A mechanic turns an engine on its stand with this bar, which slides crosswise through a 21 mm hole in a 60.3 mm spindle. Slid fully out, it should put the middle of the hand's grip about 245 mm from the spindle's axis, and take 440 N there. Soft moulded grips, 86 mm long, cover each end and stop the sliding. One is pushed on for good: its bore is 19.4 mm, and a bead inside, 10 mm from the bar's end, needs a groove 18 mm across and 4 mm wide. The other sits on a separate core, 83 mm long and as thick as this bar, which screws into the opposite end with a 20 mm long M14 x 2 stud, so that everything can be drawn out without tools. 10,000 a year.

The spindle's hole leaves room for a 20 mm bar, and the grip stretches over that by 0.6 mm. With its core the bar comes to 400 mm. When one grip meets the spindle, the middle of the other is then 247 mm from the axis. The core accounts for 83 mm, so this piece is 317 mm long.

I use S355 tube with a 4 mm wall. At the spindle's surface the hand's 440 N bends it with 95 N m, and over 684 mm³ that is 140 MPa. The 12 mm bore is also the tapping size for M14 x 2, so the thread goes straight in, 25 mm deep, and the 20 mm stud seats before it bottoms.

At the other end a groove, turned 1 mm deep, takes the grip's bead. Both ends have 1 mm chamfers; one of them opens the soft grip as it is pushed on. The tube is sawn, turned, tapped and powder coated, with a plug in the thread, since powder on its flanks would jam the stud.

CAD program (FreeCAD, mm):

```python
"""Lever."""

import FreeCAD as App
import Part
from FreeCAD import Vector

LEVER_D = 20
LEVER_L = 400
LEVER_WALL = 4
GRIP_L = 86
GRIP_END = 3
BEAD_Z = 10
GROOVE_W = 4
GROOVE_D = 18
CORE_L = GRIP_L - GRIP_END  # one grip sits on a core that screws off, so that lever and head come out without tools
STUD_D = 14
TAP_DEPTH = 25
EDGE = 1


def round_tube(d, bore, length):
    return Part.makeCylinder(d / 2, length).cut(Part.makeCylinder(bore / 2, length))


def grip_bar(length):
    """Runs down from z = 0, where a grip bottoms."""
    groove = round_tube(LEVER_D, GROOVE_D, GROOVE_W).translated(Vector(0, 0, -BEAD_Z - GROOVE_W / 2))
    bar = Part.makeCylinder(LEVER_D / 2, length, Vector(0, 0, -length))
    rims = [e for e in bar.Edges if isinstance(e.Curve, Part.Circle)]
    return bar.makeChamfer(EDGE, rims).cut(groove)


length = LEVER_L - CORE_L
bore = Part.makeCylinder(LEVER_D / 2 - LEVER_WALL, length + 2, Vector(0, 0, -length - 1))
tap = Part.makeCylinder(STUD_D / 2, TAP_DEPTH, Vector(0, 0, -length))
lever = grip_bar(length).cut(bore).cut(tap)

result = lever
Part.show(result)
```
